A spraying drone's removable left rear wing panel needs its upper surface. Coordinates are x from the aircraft's centreline and y aft from the wing's root nose. The lower skin it closes onto has a 215 mm chord from x = 450 to 1240, then tapers to 32 mm at x = 2000, where the tip is 77 mm higher. The full section is 31 mm thick inboard.

A 35.9 mm motor post stands up through the panel at x = 930, y = 67, with an 8 mm motor lead behind it near y = 91. A control flap fills the trailing edge from x = 458.6 to 815.4, its round nose starting at y = 160. The panel lifts about 164 N at 2 g, mostly carried by a carbon spar inside. It lives in full sun and chemical mist, and 40 are needed a year.

The surface is 1.55 m long, curved and rising at the tip, but open on one side, so it can be formed from a single sheet. ASA stands the sun. A hollow tool makes the outer face accurate, and the wall ends up 0.8 mm thick, since the spar takes most of the bending.

ASA grows about 95 µm/m per kelvin. From the post to the tip that's 1.07 × 95 × 30 = 3 mm over 30 K, far more than the carbon spar grows. The skin is therefore tied to the spar only through the post, and the ribs bonded under it are free to slide.

The flap's notch is routed after forming, with its front edge at y = 159 to leave about 1 mm to the flap's nose, 0.6 mm at each of the flap's ends, and 1.5 mm corner radii against cracks. The post gets a 36.25 mm hole and the motor lead a 16 mm one, centred 3 mm aft of the lead and 4 mm inboard of the post, which leaves a 1.2 mm bridge between the two holes.

CAD program (CadQuery, mm):

```python
"""Left panel top skin."""

import math
import cadquery as cq

SKIN = 0.8
RIM = 0.09
BOOM_X = 386
REAR_Y = 625
REAR_SHARE = 0.6
STUB = 64
REAR_FOIL = (0, 215, 31, 0)
PANEL_ROOT = BOOM_X + STUB
PANEL = [(PANEL_ROOT, *REAR_FOIL), (1240, *REAR_FOIL), (1420, 4, 198, 27, 4), (1600, 9, 171, 23, 17), (1780, 15, 140, 19, 36), (1900, 22, 111, 15, 56), (1970, 29, 86, 10, 70), (2000, 36, 68, 5, 77)]
REAR_SPAR_Y = 67
ELEVON_FROM = 458
ELEVON_TO = 816
NOTCH_Y = 159
ELEVON_NOTCH_R = 1.5
WING_ROTOR = (930, REAR_Y + REAR_SPAR_Y, 296)
SPIGOT_D = 36
LEAD_R = 24


def spline(points):
    return cq.Edge.makeSpline([cq.Vector(*p) for p in points], parameters=list(range(len(points))))


def line(a, b):
    return cq.Edge.makeLine(cq.Vector(*a), cq.Vector(*b))


def smooth(rows, count):
    """Rows at even steps, on curves that pass through the given ones and never overshoot them."""
    steps = [math.hypot(b[0] - a[0], max(abs(v - u) for u, v in zip(a[1:4], b[1:4]))) for a, b in zip(rows, rows[1:])]
    rates = [[(v - u) / h for u, v in zip(a, b)] for a, b, h in zip(rows, rows[1:], steps)]
    slopes = [rates[0], *([2 * p * q / (p + q) if p * q > 0 else 0 for p, q in zip(a, b)] for a, b in zip(rates, rates[1:])), rates[-1]]
    out = []
    for i in range(count):
        s, k = i * sum(steps) / (count - 1), 0
        while k < len(steps) - 1 and s > steps[k]:
            s, k = s - steps[k], k + 1
        t, h = s / steps[k], steps[k]
        out.append(tuple((1 + 2 * t) * (1 - t) ** 2 * a + t * (1 - t) ** 2 * h * p + t * t * (3 - 2 * t) * b + t * t * (t - 1) * h * q
                         for a, b, p, q in zip(rows[k], rows[k + 1], slopes[k], slopes[k + 1])))
    return out


def naca(u):
    return 10 * (0.2969 * math.sqrt(u) - 0.126 * u - 0.3516 * u ** 2 + 0.2843 * u ** 3 - 0.1036 * u ** 4)


def foil_point(row, share, s, inset=0):
    """A point of the upper (share > 0) or lower surface; s runs from 0 at the nose to 1 at the blunt tail."""
    x, nose, tail, thick, z = row
    u = s * s
    high = abs(share) * thick * naca(u) + SKIN * u - inset * (naca(u) if u < 0.3 else 1)
    return x, nose + (tail - nose) * (0.015 * s + 0.985 * u) + inset * max(1 - u / 0.3, 0) ** 2, z + math.copysign(1, share) * (RIM + high)


def skin(rows, share):
    """The upper (share > 0) or lower skin of a wing."""
    wires = []
    for row in rows:
        outer, inner = ([foil_point(row, share, k / 10, inset) for k in range(11)] for inset in (0, SKIN))
        x, tail, z = inner[-1]
        inner[-1] = (x, tail - 1.5, z)
        wires.append(cq.Wire.assembleEdges([
            spline(outer),
            line(outer[-1], (x, tail, z)),
            line((x, tail, z), inner[-1]),
            spline(inner[::-1]),
            line(inner[0], outer[0]),
        ]))
    return cq.Workplane(obj=cq.Solid.makeLoft(wires))


POST_HOLE_D = SPIGOT_D + 0.25
PANEL_TOP_HOLES = [(WING_ROTOR[0], REAR_SPAR_Y, POST_HOLE_D), (WING_ROTOR[0] - 4, REAR_SPAR_Y + LEAD_R + 3, 16)]
PANEL_ROWS = smooth(PANEL, 32)


def make_left_panel_top_skin():
    piece = skin(PANEL_ROWS, REAR_SHARE)
    for x, y, d in PANEL_TOP_HOLES:
        piece = piece.cut(cq.Workplane("XY").moveTo(x, y).circle(d / 2).extrude(40, both=True))
    opening = (
        cq.Workplane("XY")
        .box(ELEVON_TO - ELEVON_FROM, REAR_FOIL[1], 80, centered=(False, False, True))
        .edges("|Z")
        .fillet(ELEVON_NOTCH_R)
        .translate((ELEVON_FROM, NOTCH_Y, 0))
    )
    return piece.cut(opening)


result = make_left_panel_top_skin()
```
